The piston joins ball nut and rod in an electric cylinder: 25.5 kN both ways, 38 at the limit. Datum: front face of the nut's flange, Z toward the rod.
- Nut: flange 93 mm, eight 9 mm holes on 78, at 15° and 45° either side of ±Y. Body 63, up to Z = 56.
- Rod: M52 x 1.5 foot, 17 mm long, with a 3 mm thread relief under a 56 mm shoulder, tightened to 450 N m and locked by an M6 set screw 7 mm from the foot's end.
- Barrel: bore 100. Guide tape 15 x 1.5.
- Two keys on ±Y, 29.9 x 11.9 x 11.5, corners rounded to 3.5, each with two M4 screws 14 apart, reach 54.5 mm from the axis.
- Rear stop: a 94 to 99.9 mm ring, met at Z = 14.
- Front: a rubber ring, 80 x 94, met at Z = 65; then metal inside a 78 mm pocket, met at Z = 77.
- Two 6 x 15 magnets work switches through the barrel at X = ±29, +Y side. Nothing may short their field.
- Air from the hollow rod must escape.

300 a year.

The magnets rule out ordinary steel, and 38 kN through threads asks for a strong alloy, so it is 7075, turned from a sawn billet and then milled.

The nut's body fills a 63 mm pocket, 58 deep. Eight M8 threads take its flange. The rod screws into the crown, with its shoulder in a 3 mm deep, 56 mm pilot. Tightening alone loads its thread with 450 / (0.2 x 0.052) = 43 kN, more than the 38 kN limit. With 13 mm engaged, half of it metal, that is 43,000 / (π x 52 x 13 / 2) = 40 MPa in shear.

Outside, the diameters follow the stops: 93 mm up to Z = 14, then 99, then a 76 mm crown from Z = 65 to 77. The tape has a groove at Z = 17 to 32.

The keys sit in pockets whose floors are 43 mm from the axis, so they reach 54.5. Flats 75 mm across hold the piston while the rod is tightened. The M6 lock hole starts in one of them.

The magnets' pockets open in the front shoulder, 45 mm from the axis. Two 5 mm cross holes above the nut let the air out.

CAD program (build123d, mm):

```python
"""Piston. The rod screws into its crown. At the torque limit the wall round the ball nut bears 45 MPa, and its fillet 105."""

import math
from build123d import *

STROKE = 150
OVERTRAVEL = 5
SQUEEZE = 2
LEAD_IN = 0.5
PITCH = {3: 0.5, 4: 0.7, 5: 0.8, 6: 1, 8: 1.25, 10: 1.5, 12: 1.75}
CORE = {3: 2.5, 4: 3.3, 5: 4.2, 6: 5, 8: 6.8, 10: 8.5, 12: 10.2}
RUN_OUT = 3  # pitches of core hole under a blind thread
PLATE_T = 20
COVER_H = 66
BLOCK_H = 69
WELL_Z = 38
LIP_D = 48
BLOCK_SPIGOT = 3
M8_THREAD = 21
REAR_BUFFER, FRONT_BUFFER = (LIP_D, 62, 8), (80, 94, 8)
BARREL_L = 224
BORE_D = 100
KEY_W = 12
ROD_D = 56
FOOT_D = 52
FOOT_L = 17
FOOT_PILOT = 3
LOCK_Z = 7
NUT_D = 63
NUT_L = 70
NUT_FLANGE_D = 93
NUT_FLANGE_T = 14
NUT_PCD = 78
NUT_ANGLES = [side + a for side in (90, 270) for a in (-45, -15, 15, 45)]
PISTON_D, PISTON_L, PISTON_CROWN_D, PISTON_FLATS, FLATS_Z = 99, 77, 76, 75, 45
NUT_POCKET, POCKET_R = NUT_L - NUT_FLANGE_T + 2, 0.8
VENT_D, VENT_Y, VENT_DEPTH = 5, 12, 11  # the rod breathes into the barrel above the ball nut
BAND, BAND_Z = (97, BORE_D, 15), 17
KEY_L = 30
KEY_R = 3.5
KEY_SEAT = 43
KEY_T = 11.5
KEY_SCREWS = 14
KEY_Z = 48.5
MAGNET_D = 6
MAGNET_R = 45
MAGNET_DEPTH = 18
MAGNET_ANGLES = (62, 118)
Z_PLATE = COVER_H
Z_BLOCK = Z_PLATE + PLATE_T
Z_BARREL = Z_BLOCK + BLOCK_H
Z_HEAD = Z_BARREL + BARREL_L
Z_NUT = Z_BLOCK + WELL_Z + REAR_BUFFER[2] + OVERTRAVEL
Z_PISTON = Z_NUT + NUT_FLANGE_T
Z_ROD = Z_PISTON + PISTON_L - FOOT_PILOT - FOOT_L
PISTON_SKIRT = Z_BARREL + BLOCK_SPIGOT - Z_PISTON + OVERTRAVEL + SQUEEZE
PISTON_SHOULDER = Z_HEAD - FRONT_BUFFER[2] - STROKE - OVERTRAVEL - Z_PISTON
UP = (Align.CENTER, Align.CENTER, Align.MIN)
DOWN = (Align.CENTER, Align.CENTER, Align.MAX)
CUT = Mode.SUBTRACT


def polar(r, angle):
    return r * math.cos(math.radians(angle)), r * math.sin(math.radians(angle))


NUT_HOLES = [polar(NUT_PCD / 2, a) for a in NUT_ANGLES]
MAGNET_PLACES = [polar(MAGNET_R, a) for a in MAGNET_ANGLES]


def on_top(places, z):
    return [Pos(x, y, z) for x, y in places]


def from_below(places, z=0):
    return [Pos(x, y, z) * Rot(180, 0, 0) for x, y in places]


def facing(angle, r, z, aside=0):
    """A place at radius r that looks outward at that angle, its x axis upright."""
    return Rot(0, 0, angle) * Pos(r, aside, z) * Rot(0, 90, 0)


PISTON_VENTS = [facing(a, PISTON_FLATS / 2, NUT_POCKET - 1, VENT_Y) for a in (0, 180)]
LOCK_AT = facing(0, PISTON_FLATS / 2, Z_ROD + LOCK_Z - Z_PISTON)


def rims(builder, *circles):
    """The round edges of a part with these (diameter, z)."""
    return [e for e in builder.edges().filter_by(GeomType.CIRCLE)
            if any(abs(2 * e.radius - d) < 1e-3 and abs(e.arc_center.Z - z) < 1e-3 for d, z in circles)]


class Steps(BasePartObject):
    """A hole down from each place, in steps of (diameter, depth)."""

    def __init__(self, *steps):
        first, *rest = [Solid.make_cylinder(d / 2, depth, Plane((0, 0, 0), z_dir=(0, 0, -1))) for d, depth in steps]
        super().__init__(first.fuse(*rest) if rest else first, mode=CUT)


def tapped(d, depth):
    return (d, depth), (CORE[d], depth + RUN_OUT * PITCH[d])


def half_section(steps):
    """The half section of a turned piece from its (diameter, z) corners."""
    with BuildSketch(Plane.XZ) as sketch:
        with BuildLine():
            Polyline([(d / 2, z) for d, z in steps], close=True)
        make_face()
    return sketch.sketch


with BuildPart() as piston:
    revolve(half_section([
        (0, 0), (NUT_FLANGE_D, 0), (NUT_FLANGE_D, PISTON_SKIRT), (PISTON_D, PISTON_SKIRT),
        (PISTON_D, BAND_Z), (BAND[0], BAND_Z), (BAND[0], BAND_Z + BAND[2]), (PISTON_D, BAND_Z + BAND[2]),
        (PISTON_D, PISTON_SHOULDER), (PISTON_CROWN_D, PISTON_SHOULDER), (PISTON_CROWN_D, PISTON_L), (0, PISTON_L)]), Axis.Z)
    with Locations(from_below([(0, 0)])):
        Steps((NUT_D, NUT_POCKET), (FOOT_D, PISTON_L))
    with Locations((0, 0, PISTON_L)):
        Steps((ROD_D, FOOT_PILOT))
    fillet(rims(piston, (NUT_D, NUT_POCKET)), POCKET_R)
    chamfer(rims(piston, (NUT_D, 0), (PISTON_D, PISTON_SHOULDER), (PISTON_CROWN_D, PISTON_L), (ROD_D, PISTON_L)), LEAD_IN)
    with Locations([(s * (PISTON_FLATS + PISTON_D) / 2, 0, FLATS_Z) for s in (-1, 1)]):  # the vise holds it here
        Box(PISTON_D, PISTON_D, PISTON_L, align=UP, mode=CUT)
    with Locations(from_below(NUT_HOLES)):
        Steps(*tapped(8, M8_THREAD))
    for angle in (90, 270):
        with BuildSketch(Plane(facing(angle, KEY_SEAT, KEY_Z))):
            RectangleRounded(KEY_L, KEY_W, KEY_R)
        extrude(amount=KEY_T, mode=CUT)
        with Locations([facing(angle, KEY_SEAT, KEY_Z + s * KEY_SCREWS / 2) for s in (-1, 1)]):
            Steps((4, KEY_SEAT - NUT_D / 2 + 1))
    with Locations(on_top(MAGNET_PLACES, PISTON_SHOULDER)):
        Steps((MAGNET_D + 0.1, MAGNET_DEPTH))
    with Locations(PISTON_VENTS):
        Steps((VENT_D, VENT_DEPTH))
        with Locations((0, 0, -VENT_DEPTH)):  # the drill's point
            Cone(0, VENT_D / 2, 0.3 * VENT_D, align=DOWN, mode=CUT)
    with Locations(LOCK_AT):
        Steps((6, PISTON_FLATS / 2))

result = piston.part
```
